A narrow work platform has a handrail along each long side. It is what the worker holds and leans on, 3 m up.

Lengthwise positions are from the middle post:
- The rear post's front face is at -925 mm.
- The middle post is 30 mm square, and the rail rests on its top.
- A cross rail, 30 mm square and centred at +910 mm, meets the inner side of the handrail and is to be covered over its full width.
- All joints are welded.

The rail must bear 500 N outward at any point. Hands and gloves slide along it, so it should have no joints or edges between the posts. Damp air, splashes. One part should serve both sides; 400 are needed a year.

I run one piece over the middle post, so there is no joint where a hand slides, and no weld in the middle of a span. It reaches from the rear post to the cross rail's front face: 1850 mm.

The section is 30 x 30 x 2 square tube in S355, as wide as the post and the cross rail, so all faces lie flush and the welds are simple. Its corners are rounded to 4 mm, which is kind to hands. In the worst place, half-way along a span of 925 mm, 500 N gives 500 x 925 / 4 = 116 N m, about 64 MPa.

Both ends are sawn square, with no holes, so the same tube fits left and right. The front end stays open for a plastic plug. It is powder-coated with the finished guardrail.

CAD program (CadQuery, mm):

```python
"""Top rail, drawn upright: its length runs along z, with z = 0 at the middle post."""

import cadquery as cq

DECK_L = 1910
TUBE, TUBE_T, TUBE_R = 30, 2, 4
POST_Y = -DECK_L / 2 + TUBE / 2
CROSS_Y = 910


def rounded_bar(w, h, r, z0, z1):
    return (
        cq.Workplane("XY", origin=(0, 0, z0))
        .rect(w, h)
        .extrude(z1 - z0)
        .edges("|Z")
        .fillet(r)
    )


def square_tube(z0, z1):
    inner = TUBE - 2 * TUBE_T
    return rounded_bar(TUBE, TUBE, TUBE_R, z0, z1).cut(
        rounded_bar(inner, inner, TUBE_R - TUBE_T, z0, z1)
    )


length = CROSS_Y - POST_Y

result = square_tube(-length / 2, length / 2)
```
